The elbow housing of a robot arm is open on one side. Your part closes it and carries the drive's input side. Origin: the elbow's axis in the plane of the housing's rim; z along the forearm, x outward.

The rim is round at radius 48 and runs square to z = 92. It has M2.5 threads at radius 45.6 (190, 243, 297 and 350° from the y axis) and at (y ±45.5, z 40 and 84), and 3 mm pins at (±27, 88).

The reducer's input shaft turns in a ball bearing, 25 x 37 x 7, that lies from x = -4 to 3 and is pulled inward by about 200 N. A 36 mm motor sits inside at z = 64, with a 22 mm pilot and four M3 screws on a 28 mm circle. A belt outside joins the two and must be tensioned by 1 mm either way. Cables return inside at z = 38 through a 14 mm grommet. A belt cover needs M2.5 threads at (±18.7, -18.7) and (±22, 82).

The arm's weight limits what the robot can lift. 80 a year.

The plate is only 4 mm thick, because it sits far out on the arm and the belt pulls gently. The bearing is 7 mm wide, so a boss of 44 mm diameter stands 4 mm inward to hold it. A 1 mm lip stops the ring on the outside.

The reducer pulls the other way, out of the seat. Retaining compound therefore holds the outer ring: 200 N on 814 mm² is only 0.25 MPa.

For the belt, the motor's pilot hole and its four screw holes are slots, 1 mm longer each way along the line between the shafts. Left plain, each screw's slot would just break into the pilot's: the centres of their ends lie 12.67 mm apart, and the radii take 11 + 1.7 = 12.7 mm. That would leave razor edges, so each screw's slot opens into the pilot's at that spot, 3 mm wide, and the metal beside the opening is about 0.8 mm thick at its thinnest. The two pins set the plate on the housing, so the bearing stays in line with the reducer, and eight M2.5 screws hold it.

The cover's screws thread straight into the 4 mm. It is milled from 6061-T6, from both sides.

CAD program (OpenSCAD, mm):

```openscad
// Elbow plate. The plane of the housing's rim, the brief's x = 0, is x = 44 here.

$fn = 96;
eps = 0.01;

DOWEL_FIT = 0.02;
RING_PLAY = 0.02;
BELT_TAKE_UP = 1;
// the elbow's gearmotor
PILOT = 22;
BOLT_CIRCLE = 28;
ELBOW_R = 48;
ELBOW_X1 = 44;
ELBOW_FRONT = 92;
ELBOW_MOTOR_Z = 64;
CLEARANCE_2_5 = 2.9;
CLEARANCE_3 = 3.4;

function polar(r, angle) = [r * cos(angle), r * sin(angle)];

function ring_of(r, count, first = 0) = [for (k = [0 : count - 1]) polar(r, first + 360 * k / count)];

ELBOW_PLATE_SCREWS = [
    for (a = [190, 243, 297, 350]) polar(ELBOW_R - 2.4, a),
    for (y = [-45.5, 45.5], z = [40, 84]) [y, z]
];
ELBOW_COVER_SCREWS = [polar(26.5, 225), polar(26.5, 315), [-22, 82], [22, 82]];
ELBOW_DOWELS = [[-27, 88], [27, 88]];
ELBOW_WAY = [0, 38];

x0 = ELBOW_X1;
x1 = ELBOW_X1 + 4;

// Profiles in (y, z), with their height along x.
module on_x(w) {
    translate([w, 0, 0]) rotate([90, 0, 90]) children();
}

module discs(d, points = [[0, 0]]) {
    for (p = points) translate(p) circle(d = d);
}

module slot(a, b, r) {
    hull() {
        translate(a) circle(r);
        translate(b) circle(r);
    }
}

// Round about z = 0 and square at z_square.
module arch(r, z_square) {
    circle(r, $fn = 240);
    translate([-r, 0]) square([2 * r, z_square]);
}

// Bearing seat with a lead-in at the mouth.
module seat(d, depth) {
    rotate_extrude($fn = 192)
        polygon([[0, -eps], [d / 2 + 0.5 + eps, -eps], [d / 2, 0.5], [d / 2, depth], [0, depth]]);
}

// Pilot bore and screw holes for a gearmotor, as slots along a belt, which the motor tensions.
module sliding_mount() {
    take_up = [BELT_TAKE_UP, 0];
    slot(-take_up, take_up, PILOT / 2);
    for (at = ring_of(BOLT_CIRCLE / 2, 4, 45)) {
        slot(at - take_up, at + take_up, CLEARANCE_3 / 2);
        // the screws' slots open into the pilot's, where no web would stand between their ends
        way = at[0] > 0 ? take_up : -take_up;
        slot(way, at - way, 1.5);
    }
}

difference() {
    union() {
        on_x(x0) linear_extrude(x1 - x0) arch(ELBOW_R, ELBOW_FRONT);
        on_x(x0 - 4) cylinder(d = 44, h = 4 + eps, $fn = 192);
    }

    on_x(x0 - 4) seat(37 + RING_PLAY, 7);  // bearing 61805

    on_x(x0 - eps) linear_extrude(x1 - x0 + 2 * eps) {
        circle(d = 33, $fn = 192);
        discs(14, [ELBOW_WAY]);
        discs(3 + DOWEL_FIT, ELBOW_DOWELS);
        discs(CLEARANCE_2_5, ELBOW_PLATE_SCREWS);
        discs(2.5, ELBOW_COVER_SCREWS);
    }

    translate([x0 - eps, 0, ELBOW_MOTOR_Z]) rotate([0, 90, 0])
        linear_extrude(x1 - x0 + 2 * eps) sliding_mount();
}
```
